Two solenoids lie side by side in a breaker, and the coil of one stays live at 230 V when the other's winding is switched off, so an insulating part must keep at least 3 mm of air path between them, with 4 kV impulses on the mains. The gap between their flanges is 0.86 mm; measured along the solenoids from the rear face of the front posts, side posts 8.1 mm apart stand from 0 to 1.05 mm and from 12.95 mm to the case's back wall at 15.65 mm. The live coil is 8.6 mm in diameter and the winding 7.9 mm, with axes at the same height, 4.35 and 4.15 mm from the part's two faces; one live lead runs down close beside the part, 12.1 mm from the datum, to 7.7 mm below the axes. A bimetal lies 8.5 mm above the axes and case ribs 11.5 mm below, and 100,000 are needed a year.

A flat sheet is all that a 0.86 mm gap allows. It is die-cut from 0.8 mm vulcanised fibre, which is tough enough to be slid between the posts and needs no mould.

The outline is a cross. A strip 8 mm wide and 15.35 mm long passes between the side posts, which hold the sheet against sliding up or down. Between the front and rear posts, over a length of 11.8 mm, it widens to 15.4 mm, and these shoulders locate it lengthwise.

The upper edge stands 5.9 mm above the axes. From the coil over that edge to the winding, the way through air is 3.0 + 0.8 + 3.3 = 7.1 mm, and 2.6 mm remain to the bimetal when it is cold.

The lower edge reaches further, 9.5 mm below the axes, because the live lead comes down there. It stays 2 mm above the case ribs.

CAD program (build123d, mm):

```python
"""Coil screen. It insulates the short-circuit coil, which stays live, from the trip winding on the load side.

X runs along the solenoids, with the rear face of the front posts at X = 26.95. Y is up, with the solenoids' axes at Y = 3.5.
The face toward the live coil is at Z = 0.
"""

from build123d import *

BACK = 44
WALL = 1.4
STRIP_T = 1
SOLENOID_AT = (27, 3.5)
YOKE_W = 8
BOBBIN_L = 11.8
SCREEN_T = 0.8
SCREEN_Z = (-6, 9.4)
BOBBIN_AT = STRIP_T + 0.05


def polygon(points):
    return Face(Wire.make_polygon(points))


def rectangle(x0, x1, y0, y1, radius=0):
    face = polygon([(x0, y0), (x1, y0), (x1, y1), (x0, y1)])
    return face.fillet_2d(radius, face.vertices()) if radius else face


y, z = SOLENOID_AT
with BuildPart() as screen:
    with BuildSketch():
        add(rectangle(y + 0.05, BACK - WALL - 0.2, z - YOKE_W / 2, z + YOKE_W / 2))
        add(rectangle(y + BOBBIN_AT, y + BOBBIN_AT + BOBBIN_L, *SCREEN_Z))
    extrude(amount=SCREEN_T)

result = screen.part
```
